Both sides of our robot's wrist fork need closing. On one side lies a running belt, on the other a motor's back and its leads.

Datum: the wrist axis on the fork's machined side face, x toward the elbow. The face is a rim 4.5 mm wide. Its outer edge is a band round two circles: radius 41 at (0, 0) and radius 35 at (87, 0). Six M3 threads lie at (−37.3, 0), (118.3, 0), (2.6, ±37.2) and (89.2, ±31.2), each in a small boss. The parts inside stand up to 10 mm above the face, on either side.

The wrist works close to machines, so every millimetre of width counts. Expect oil mist, dust and light knocks. The covers are bedded in sealant and come off for repairs. 2,000 a year; we would like to stock one part number.

The rim and its screws are symmetrical about the x axis, so one shape fits both sides if it clears the taller contents. That makes one mould for 2,000 parts a year, in ABS.

The cover is 13 mm high with a 2 mm wall. Inside, that gives 11 mm, just 1 mm more than the parts need, and keeps the wrist slim. The outline draws in by 1.5 mm toward the top, or about 6.6° of draft, and the upper edge is rounded to 5 mm so that it slides off obstacles.

The screws stand in notches at the edge, on a 2.5 mm floor. Their heads then stay within the cover's height, and no boss reaches down among belt and leads. Each notch is 7 mm wide and opens outward, so the mould needs no slides. The 3.4 mm holes take up the spread of the moulding.

CAD program (CadQuery, mm):

```python
"""Wrist cover."""

import math
import cadquery as cq


def flanks(circles):
    """For an outline drawn anticlockwise round circles (x, y, r): the way that each straight side faces, in degrees."""
    pairs = zip(circles, circles[1:] + circles[:1])
    return [math.degrees(math.atan2(b[1] - a[1], b[0] - a[0]) - math.acos((a[2] - b[2]) / math.dist(a[:2], b[:2]))) for a, b in pairs]


def on_arc(circle, angle, inset=0):
    x, y, r = circle
    return x + (r - inset) * math.cos(math.radians(angle)), y + (r - inset) * math.sin(math.radians(angle)), angle


def on_flank(circles, k, part, inset):
    between = [a + (b - a) * part for a, b in zip(circles[k], circles[(k + 1) % len(circles)])]
    return on_arc(between, flanks(circles)[k], inset)


DRAFT = 1.5
SLOPE = math.tan(math.radians(DRAFT))
CLEAR = {3: 3.4, 4: 4.5, 5: 5.5, 6: 6.6}
J5_CENTRES = 87
CAP_EDGE = 3.7
CAP_FLOOR, NOTCH_W = 2.5, 7
FORK = [(0, 0, 41), (J5_CENTRES, 0, 35)]
TOP = [(x, y, r - 1.5) for x, y, r in FORK]
HEIGHT, BLEND, WALL = 13, 5, 2
FLARE = 1.5  # of the notch round each screw
SCREWS = [on_arc(FORK[0], 180, CAP_EDGE), on_arc(FORK[1], 0, CAP_EDGE)] + [on_flank(FORK, k, t, CAP_EDGE) for k in (0, 1) for t in (0, 1)]


def outline(circles, z, inset=0):
    """The band stretched round circles (x, y, r), at height z."""
    ways = flanks(circles)
    band = cq.Workplane("XY", origin=(0, 0, z)).moveTo(*on_arc(circles[0], ways[-1], inset)[:2])
    for k, circle in enumerate(circles):
        middle = ways[k - 1] + (ways[k] - ways[k - 1]) % 360 / 2
        band = band.threePointArc(on_arc(circle, middle, inset)[:2], on_arc(circle, ways[k], inset)[:2])
        if k < len(circles) - 1:
            band = band.lineTo(*on_arc(circles[k + 1], ways[k], inset)[:2])
    return band.close().val()


def cap_form(wall=0):
    """The outside of a cap with a notch for each screw or, with wall, the room inside it."""
    # how far each level draws in: 1.1 walls at the rim, 0.9 at the top
    rims = [outline(FORK, 0, wall * 1.1), outline(TOP, HEIGHT - wall, wall * 0.9)]
    form = cq.Workplane(obj=cq.Solid.makeLoft(rims, True)).faces(">Z").edges().fillet(BLEND - wall)

    circles = [(0, 0, NOTCH_W / 2 + wall), (10, 0, NOTCH_W / 2 + wall + FLARE)]
    notch = cq.Solid.makeLoft([outline(circles, z, -z * SLOPE) for z in (-1 if wall else CAP_FLOOR, 60)], True)
    for x, y, angle in SCREWS:
        form = form.cut(cq.Workplane(obj=notch.moved(cq.Location((x, y, 0), (0, 0, 1), angle))))
    return form


screw_holes = (
    cq.Workplane("XY")
    .pushPoints([(x, y) for x, y, _ in SCREWS])
    .circle(CLEAR[3] / 2)
    .extrude(CAP_FLOOR)
)

result = cap_form().cut(cap_form(WALL)).cut(screw_holes)
```
